Two 6 mm cables leave a motor through the end wall of a plastic box screwed against the motor's flat side. Each needs a seal against wood dust.

- Cable axis: 4.2 mm above the motor's side; the two are 11 mm apart.
- Opening in the wall: an arch of 4.2 mm radius about the cable, open at the foot, where the motor's side closes it. Below the cable axis its sides lean out by 3° each, to a width of 8.8 mm at the foot. The wall is 2 mm thick.
- Inside, a rib stands 3.3 mm behind the wall at the foot and, through the draft of both, 2.9 mm behind it at a height of 9.4 mm. The box's ceiling is 10 mm above the motor's side.
- Pull on the cable is taken elsewhere.
- The motor's side reaches 120 °C; cold starts at −20 °C.
- It goes on the cable before the box is fitted.
- 40,000 a year.

The seal has to close on three things at once: jacket, box and motor. Silicone stays soft from −20 to 120 °C, and a simple shut mould presses it.

The outline is the opening's own arch with straight sides and a flat foot. The foot lies 4.5 mm below the cable axis where there is only 4.2 mm, so screwing the box down presses it against the motor. The bore is 5.7 mm and stretches over the 6 mm jacket. Under the cable the rubber goes from 1.65 to 1.2 mm, a squeeze of about a quarter. At the foot the opening is 0.2 mm wider on each side than the rubber, but the neck's section brings 40 mm² of rubber to 35.6 mm² of room, so it spreads into those gaps.

A neck 2 mm long fills the wall. Behind it a flange 1 mm larger round the arch and sides stops the grommet from slipping out and covers the gap along the arch. The flange is 10.4 mm wide, which leaves 0.6 mm to its neighbour, and 2.8 mm thick, so it sits loosely between wall and rib, with 0.5 mm of play at the foot and 0.1 mm at the top. The mould parts at a face of the flange.

CAD program (build123d, mm):

```python
"""Grommet. About the cable, along z. Its flat foot is squeezed against the motor's side, and its bore seals on the jacket."""

from math import radians, tan
from build123d import *

CABLE_D = 6
GROMMET_WALL = 1.2
GROMMET_RIM = 1
GROMMET_NECK_L = 2
GROMMET_FLANGE_L = 2.8
GROMMET_SQUEEZE = 0.3
CABLE_LIFT = CABLE_D / 2 + GROMMET_WALL


def slope(length, angle):
    return length * tan(radians(angle))


def cable_arch(half, foot, lean=0.0):
    """An arch over the cable, which passes through the origin, down to a flat foot."""
    with BuildSketch() as arch:
        Circle(half)
        Polygon((-half, 0), (-half - slope(foot, lean), -foot), (half + slope(foot, lean), -foot), (half, 0), align=None)
        with Locations((0, -foot)):
            Rectangle(4 * half, half, align=(Align.CENTER, Align.MAX), mode=Mode.SUBTRACT)
    return arch.sketch


foot = CABLE_LIFT + GROMMET_SQUEEZE
with BuildPart() as grommet:
    extrude(cable_arch(CABLE_LIFT, foot), amount=GROMMET_FLANGE_L / 2 + GROMMET_NECK_L)
    extrude(cable_arch(CABLE_LIFT + GROMMET_RIM, foot), amount=GROMMET_FLANGE_L / 2, both=True)
    Hole((CABLE_D - GROMMET_SQUEEZE) / 2)

result = grommet.part
```
